A toothed belt turns the input of a hollow gear unit inside a robot's elbow. You are designing the wheel on that input.

Datum: the input's end face, distances counted backward, away from the gear unit. The input is Ø42, with six M3 threads, 6 mm deep, on Ø35.5. The gear unit's back wall is 6 mm ahead of the datum. The belt is HTD 5M, 9 mm wide, 60 teeth, its middle 19.5 mm back. The motor's pulley has 24 teeth and two flanges, and must turn 1.5 times as fast as yours.

A separately turning Ø27 tube with cables runs through the middle. A cast shelf stands 31 mm from the axis, beside the belt. Torque peaks at 5.7 N m, at up to 2,500 rpm. 400 a year.

The ratio of 1.5 to a 24-tooth pulley fixes 36 teeth, so the wheel is Ø56.2 over its teeth. Flanges would have to rise past the belt's back, at almost 30 mm radius, and would all but touch the shelf. There are none: the motor's pulley guides the belt, which also lets it slide on. The toothed face is 12 mm wide for the 9 mm belt.

From the teeth a Ø48 neck reaches forward to the input. A Ø42 recess, 3 mm deep, centres it there and ends 3 mm short of the gear unit. The bore of 29 clears the tube by 1 mm.

Six M3 screws run the full 25.5 mm. At 2 kN each and a friction of 0.12 they hold 26 N m, over four times the peak. Aluminium 6061-T6 keeps the spinning mass low. It is turned, then grooved and drilled.

CAD program (CadQuery, mm):

```python
"""Roll pulley. z = 0 is its toothed rear end, 25.5 mm behind the input's end face; z runs forward, toward the gear unit."""

import math
import cadquery as cq

LEAD = 0.5  # lead-in chamfer of seats and spigots
CLEAR = {3: 3.4, 4: 4.5, 5: 5.5, 6: 6.6, 8: 9, 10: 11}

J4_INPUT_D, J4_INPUT_END, J4_INPUT_PCD, J4_BORE = 42, 33.5, 35.5, 29

J4_SEAT_X = 120
BELT_PITCH = 5
ROLL_TEETH = 36


def pitch_radius(teeth):
    return teeth * BELT_PITCH / (2 * math.pi)


BELT_LAND = 0.57
GROOVE = (3.2, 2.2)
J4_BELT_X = 67
ROLL_PULLEY_X, ROLL_PULLEY_FACE = J4_BELT_X - 6, 12

ROLL_PULLEY_L, ROLL_PULLEY_D = J4_SEAT_X - J4_INPUT_END - ROLL_PULLEY_X, round(2 * (pitch_radius(ROLL_TEETH) - BELT_LAND), 2)


def belt_grooves(teeth, length):
    """The grooves of an HTD 5M pulley; one lies on the x axis."""
    width, depth = GROOVE
    return (
        cq.Workplane("XY")
        .polarArray(pitch_radius(teeth) - BELT_LAND - depth + width, 0, 360, teeth)
        .slot2D(2 * width, width)
        .extrude(length)
    )


# toothed rim, hub and stepped bore
pulley = (
    cq.Workplane("XY")
    .circle(ROLL_PULLEY_D / 2)
    .extrude(ROLL_PULLEY_FACE)
    .faces(">Z")
    .workplane()
    .circle(48 / 2)
    .extrude(ROLL_PULLEY_L + 3 - ROLL_PULLEY_FACE)
    .faces(">Z")
    .workplane()
    .cboreHole(J4_BORE, J4_INPUT_D, 3)
)

# outside corners: bore, rim, then the front end
pulley = (
    pulley.edges(cq.selectors.RadiusNthSelector(0))
    .chamfer(LEAD)
    .edges(cq.selectors.RadiusNthSelector(-1))
    .chamfer(LEAD)
    .faces(">Z")
    .edges()
    .chamfer(LEAD)
)

screw_holes = (
    cq.Workplane("XY")
    .polarArray(J4_INPUT_PCD / 2, 30, 360, 6)
    .circle(CLEAR[3] / 2)
    .extrude(ROLL_PULLEY_L)
)

result = pulley.cut(belt_grooves(ROLL_TEETH, ROLL_PULLEY_FACE)).cut(screw_holes)
```
